- What it does: supports a pusher propeller's spinner from inside, part way along it, between motor and hub, and ends the forward travel of the pitch mechanism.
- Datum: the shaft's axis.
- Motor in front: a 9.96 mm stub stands 1.7 mm out of its end face, with M3 threads, 5.5 mm deep, at 34 x 14 mm.
- Hub behind: two feet, 4 mm thick, are clamped on the same pattern by M3 x 10 screws.
- Spinner: about 95 mm across inside at this place, and cut into two halves by the blades' slots. It has four 5 mm pegs at 72 x 42 mm.
- It turns at up to 4,500 rpm, with 3.5 N m of torque and 60 N of thrust passing through the clamped joint.
- The pitch mechanism could strike it with 250 N near the middle.
- 40 a year.

Clamped between motor and hub, the plate only adds length, so it is thin: 2 mm. That still covers the motor's 1.7 mm stub, and leaves an M3 x 10 screw 4 mm of thread after the hub's 4 mm foot.

A 10 mm hole centres it on the stub. Its rim follows the spinner's inside with about 0.1 mm to spare, so the spinner is centred too. At speed the two spinner halves want to spread. Four holes of 5.4 mm catch their pegs and hold them in.

The blow of 250 N lands close to the clamped area, where the motor's end face backs the plate, so it sees little bending.

Six 16 mm holes on a 70 mm circle take out 6.5 g. They lie clear of the screws and the pegs, and their even spacing keeps the disc in balance.

It is a flat part with holes only, laser cut from 6061 and then drilled.

The part in FreeCAD (millimetres):

```python
"""Backplate."""

import math

import FreeCAD as App
import Part
from FreeCAD import Vector

PUSH_MOTOR = (63, 60)
SPINNER_PEGS, SPINNER_PEG_D = (72, 42), 5  # in the backplate, beside the slots: they keep the two halves from flaring
HUB_SCREWS = (34, 14)
BACKPLATE_T = 2


def motor_bearings(size):
    """Bore, outside, width, and the heights of the two bearings."""
    return (12, 21, 5, (1, size[1] - 12)) if size != PUSH_MOTOR else (10, 22, 6, (1, size[1] - 13))


radius = 47.6  # fits inside the spinner's wall at the backplate's height
plate = Part.makeCylinder(radius, BACKPLATE_T)

holes = [Part.makeCylinder(motor_bearings(PUSH_MOTOR)[0] / 2, BACKPLATE_T)]
for x in (-0.5, 0.5):
    for y in (-0.5, 0.5):
        holes.append(Part.makeCylinder(1.55, BACKPLATE_T, Vector(x * HUB_SCREWS[0], y * HUB_SCREWS[1], 0)))
        holes.append(Part.makeCylinder(SPINNER_PEG_D / 2 + 0.2, BACKPLATE_T,
                                       Vector(x * SPINNER_PEGS[0], y * SPINNER_PEGS[1], 0)))
for k in range(6):
    angle = math.radians(60 * k)
    holes.append(Part.makeCylinder(8, BACKPLATE_T, Vector(35 * math.cos(angle), 35 * math.sin(angle), 0)))

result = plate.cut(holes)
Part.show(result)
```
